- Sixty a year, for a microscope's flash lighting: the tube leads light from a fibre guide down into the illuminator.
- Datum: the tube's axis, with z 0 on the illuminator's top face, which has a bore of 22.
- Lamp bar above: underside at z 58, with a bore of 22, 5 deep.
- Guide ferrule: 9.9 across, ending at z 49; its fibre bundle is 6 across.
- Collector lens, f 50: 18 across, rim 2, bulging 1.6 downward. Its flat face lies 47.5 below the fibre's end.
- Field stop: a disc 15.8 across and 0.46 thick, upper face at z 13.
- A later lens, f 70, images the fibre's end on the objective's pupil of 11.2, and should fill 70% of it.
- Flash monitor: looks in from the left at z 38; its snout, 7 across, ends 11.5 from the axis.
- A wall stands 21 behind the axis.

Guide, two stops and lens must share one axis, so a single barrel turned from 6061 bar holds them all. Black anodising keeps stray reflections down.

The aperture follows from the pupil: 0.7 × 11.2 × 50 / 70 = 5.6. It is a web 1 thick, left standing in the bore 0.2 below the ferrule, so it needs no separate disc.

From below, the bore steps from 18.1 to 16 and then 14. The first shoulder, at z 1.5, seats the lens, which is glued in, and the second, at z 13, the field stop. An M3 screw enters just under the stop and keeps it from dropping; another grips the ferrule.

Spigots of 21.9, 4 long, centre the tube in illuminator and bar, and its 58 between shoulders fills the space between them.

At the monitor's height the outside is necked to 22. The snout then comes within 0.5 of the wall, and sees the flash through a 4 mm hole.

The model, in build123d:

```python
"""Lamp tube. The web under the light guide's ferrule is the aperture stop; field stop and collector lens go in from below, and the flash monitor looks in from the left."""

import math
from build123d import *

def grid(us, vs):
    return [(u, v) for u in us for v in vs]


PLAY = 0.1  # on the diameter, of the lens in its seat and of the spigots in their bores
FRONT = (0, -1, 0)
CENTRE = ((0, 0),)
CUT = Mode.SUBTRACT
BODY_STEP = (-32, 1170)
COLLECTOR = (18, 2, 1.6)
LENS_SINK = 3.5
APERTURE_STOP = 5.6
FIELD_STOP_Z = 13
STOP_T = 0.46
LAMP_D = 26
BAR_Z = 1228
LAMP_NECK = 22
LAMP_NECKS = ((16, 26), (30, 46))
LAMP_BORE = (16, 14)
FERRULE_D = 10
FERRULE_IN = 9
APERTURE_Z, APERTURE_T = BAR_Z - BODY_STEP[1] - FERRULE_IN - 0.2, 1  # the web's upper face, from the lower shoulder like the field stop's, and its thickness
LAMP_SCREW_TURN, STOP_SCREW_Z = 50, FIELD_STOP_Z - STOP_T - 1.6  # the screws of ferrule and field stop look to the front right
MONITOR_Z = 1208
MONITOR_HOLE = 4


def across(axis, start, end):
    """The sketch plane from which a feature runs between two coordinates along an axis."""
    low, high = sorted((start, end))
    return {"x": Plane.YZ.offset(low), "y": Plane.XZ.offset(-high), "z": Plane.XY.offset(low)}[axis]


def outline(points):
    """A face through corners (u, v), or (u, v, radius) where they are rounded."""
    spots, corners, edges = [Vector(p[0], p[1]) for p in points], [], []
    for k, (point, here) in enumerate(zip(points, spots)):
        back, on = (spots[k - 1] - here).normalized(), (spots[(k + 1) % len(spots)] - here).normalized()
        if len(point) > 2 and point[2]:
            half = math.acos(back.dot(on)) / 2
            leg, crown = point[2] / math.tan(half), point[2] / math.sin(half) - point[2]
            corners.append((here + back * leg, here + (back + on).normalized() * crown, here + on * leg))
        else:
            corners.append((here,))
    for before, corner in zip(corners[-1:] + corners, corners):
        if (corner[0] - before[-1]).length > 1e-6:
            edges.append(Edge.make_line(before[-1], corner[0]))
        if len(corner) > 1:
            edges.append(Edge.make_three_point_arc(*corner))
    return Face(Wire(edges))


def oblong(u0, u1, v0, v1, radius=0):
    return outline([(u0, v0, radius), (u1, v0, radius), (u1, v1, radius), (u0, v1, radius)])


def rounds(d, axis, start, end, at=CENTRE, mode=Mode.ADD):
    with Locations(*[across(axis, start, end).location * Pos(*point) for point in at]):
        Cylinder(d / 2, abs(end - start), align=(Align.CENTER, Align.CENTER, Align.MIN), mode=mode)


def holes(d, axis, start, end, at=CENTRE):
    rounds(d, axis, start, end, at, CUT)


def turned(profile, mode=Mode.ADD):
    """Revolves corners (radius, z) about z."""
    revolve(Plane.XZ * outline(profile), Axis.Z, mode=mode)


def seats(way, level, points, frame=Location()):
    """Places whose z looks the given way, at one level along that axis: where screws bear."""
    index = [abs(v) for v in way].index(1)
    return [frame * Plane((*p[:index], level, *p[index:]), z_dir=way).location for p in points]


length, radius, seat, depth = BAR_Z - BODY_STEP[1], LAMP_D / 2, (COLLECTOR[0] + PLAY) / 2, COLLECTOR[1] + LENS_SINK - 4
(bore, upper), socket, spigot, collar = (size / 2 for size in LAMP_BORE), FERRULE_D / 2, (22 - PLAY) / 2, LAMP_NECKS[0][0]
with BuildPart() as barrel:
    turned([(bore, depth), (seat, depth), (seat, -4), (spigot, -4), (spigot, 0), (radius + 1, 0), (radius + 1, collar), (radius, collar), (radius, length), (spigot, length),
            (spigot, length + 4), (socket, length + 4), (socket, APERTURE_Z), (APERTURE_STOP / 2, APERTURE_Z), (APERTURE_STOP / 2, APERTURE_Z - APERTURE_T), (upper, APERTURE_Z - APERTURE_T),
            (upper, FIELD_STOP_Z), (bore, FIELD_STOP_Z)])
    for ends in LAMP_NECKS:
        revolve(Plane.XZ * oblong(LAMP_NECK / 2, LAMP_D, *ends), Axis.Z, mode=CUT)
    with Locations(*seats(FRONT, -radius, grid([0], (STOP_SCREW_Z, length - FERRULE_IN / 2)), Rot(0, 0, LAMP_SCREW_TURN))):
        Cylinder(1.5, 2 * radius, mode=CUT)
    holes(MONITOR_HOLE, "x", -radius, 0, [(0, MONITOR_Z - BODY_STEP[1])])

result = barrel.part
```
